This is the spine of a tabletop nail-care robot. It stands on a trolley and ties a footrest, an arm and a control box together. Datum: the arm's vertical axis at x = y = 0, the table at z = 0.

- Arm base: underside at z = 17, four M5 screws from above on a 105 mm circle, at 45° to x. It tips with 4 N m.
- Control box: stands at z = 17 from x = 66 to 208, with M4 screws from above at (78, ±60) and (196, ±60).
- Footrest: a sheet U standing on the table, its inner faces 165 mm apart. M4 screws come through both sides at x = -300 and -155, z = 6.5.
- The footrest's sides have ribs pressed 1 mm inward, 15 mm wide, at x = -188 and -338, starting 2 mm above the table.
- People lift the station by this part.
- Two a year.

Everything bolts to one flat top with two upright sides, so a folded U does the job: 3 mm galvanised steel, laser-cut and bent, 165 mm wide, 17 mm high and 518 mm long. Two a year needs no tooling this way. Even without its sides, the top sees only 4,000 / ((165 − 2 × 6.4) × 3² / 6) = 18 MPa from the arm.

The screws for arm and box come from above, so their holes are 6.4 and 5.4 mm for clinch nuts, and nobody has to hold a nut underneath. The footrest's M4 threads are cut straight into the sides, where 3 mm gives about four turns. These holes lie less than 3 mm from the bend, which would pull them oval, so they are drilled and tapped after folding.

The channel ends at x = -310, short of the far rib. At the near rib each side has a notch 20 mm wide, which leaves 2.5 mm beside the rib. The cut edges are broken by 0.3 mm for the hands that lift it. The notches' edges and the lower corners of the sides are broken too: fingers can reach them from below, and a break along the outer edges alone would leave them sharp.

The model, in FreeCAD:

```python
"""Base channel."""

import FreeCAD as App
import Part
from FreeCAD import Vector
import math

EDGE_BREAK = 0.3  # on the cut edges of top, sides and notches, which hands meet
CHANNEL_X, CHANNEL_HALF, CHANNEL_H, CHANNEL_T, CHANNEL_R = (-310, 208), 82.5, 17, 3, 3
REST_T = 1.2
REST_HALF = CHANNEL_HALF + REST_T
RIB_X = (-338, -188)
REST_SCREW_X = (-300, -155)
LOW_ROW = 6.5
NOTCH_W, NOTCH_Y = 20, 74  # the channel's flanges clear the footrest's rib
DRUM_PCD = 105
BOX_X = (66, 208)
BOX_BOLTS = [(x, y) for x in (BOX_X[0] + 12, BOX_X[1] - 12) for y in (-60, 60)]


def polar(r, angle, about=(0, 0)):
    return about[0] + r * math.cos(math.radians(angle)), about[1] + r * math.sin(math.radians(angle))


def ring_of(pcd, first=45, count=4, about=(0, 0)):
    return [polar(pcd / 2, first + k * 360 / count, about) for k in range(count)]


def discs(d, z0, z1, at):
    return [Part.makeCylinder(d / 2, z1 - z0, Vector(x, y, z0)) for x, y in at]


def block(xs, ys, zs):
    size = [abs(b - a) for a, b in (xs, ys, zs)]
    return Part.makeBox(*size, Vector(min(xs), min(ys), min(zs)))


def folded(half, edge, web, t, r, x):
    """Section at x of a sheet U whose web's outside lies at z = web and whose legs end at z = edge."""
    bend_y, bend_z = half - r - t, web - r - t

    def line(a, b):
        return Part.LineSegment(Vector(x, *a), Vector(x, *b)).toShape()

    def bend(side, radius):
        points = [polar(radius, angle, (bend_y, bend_z)) for angle in (0, 45, 90)]
        return Part.Arc(*[Vector(x, side * y, z) for y, z in points]).toShape()

    edges = [
        line((-half, edge), (-half, bend_z)),
        bend(-1, r + t),
        line((-bend_y, web), (bend_y, web)),
        bend(1, r + t),
        line((half, bend_z), (half, edge)),
        line((half, edge), (half - t, edge)),
        line((half - t, edge), (half - t, bend_z)),
        bend(1, r),
        line((bend_y, web - t), (-bend_y, web - t)),
        bend(-1, r),
        line((t - half, bend_z), (t - half, edge)),
        line((t - half, edge), (-half, edge)),
    ]
    return Part.Face(Part.Wire(edges))


def cut_edges(sheet, t):
    """Both rims round a notched sheet U that stands on its legs, and the legs' lower corners: all edges but the lines of its bends and the notches' inside corners."""

    def is_bend_line(e):
        centre = e.CenterOfMass
        return e.BoundBox.XLength > 1 and centre.z > t and abs(centre.y) > NOTCH_Y + 0.01

    def is_inside_corner(e):
        return math.isclose(e.Length, t, abs_tol=0.01) and math.isclose(e.BoundBox.ZLength, t, abs_tol=0.01)

    return [e for e in sheet.Edges if not is_bend_line(e) and not is_inside_corner(e)]


DRUM_BOLTS = ring_of(DRUM_PCD)
CLINCH_HOLE = {4: 5.4, 5: 6.4}

channel = folded(CHANNEL_HALF, 0, CHANNEL_H, CHANNEL_T, CHANNEL_R, CHANNEL_X[0]).extrude(Vector(CHANNEL_X[1] - CHANNEL_X[0], 0, 0))
for s in (-1, 1):
    channel = channel.cut(block((RIB_X[1] - NOTCH_W / 2, RIB_X[1] + NOTCH_W / 2), (s * NOTCH_Y, s * REST_HALF), (0, CHANNEL_H)))
channel = channel.makeChamfer(EDGE_BREAK, cut_edges(channel, CHANNEL_T))  # after the notches, so that theirs are broken too

holes = discs(CLINCH_HOLE[5], 0, CHANNEL_H, DRUM_BOLTS)
holes += discs(CLINCH_HOLE[4], 0, CHANNEL_H, BOX_BOLTS)
for s in (-1, 1):
    for x in REST_SCREW_X:
        holes.append(Part.makeCylinder(4 / 2, REST_T + CHANNEL_T + 1, Vector(x, s * REST_HALF, LOW_ROW), Vector(0, -s, 0)))  # tapped M4
channel = channel.cut(holes)

result = channel
Part.show(result)
```
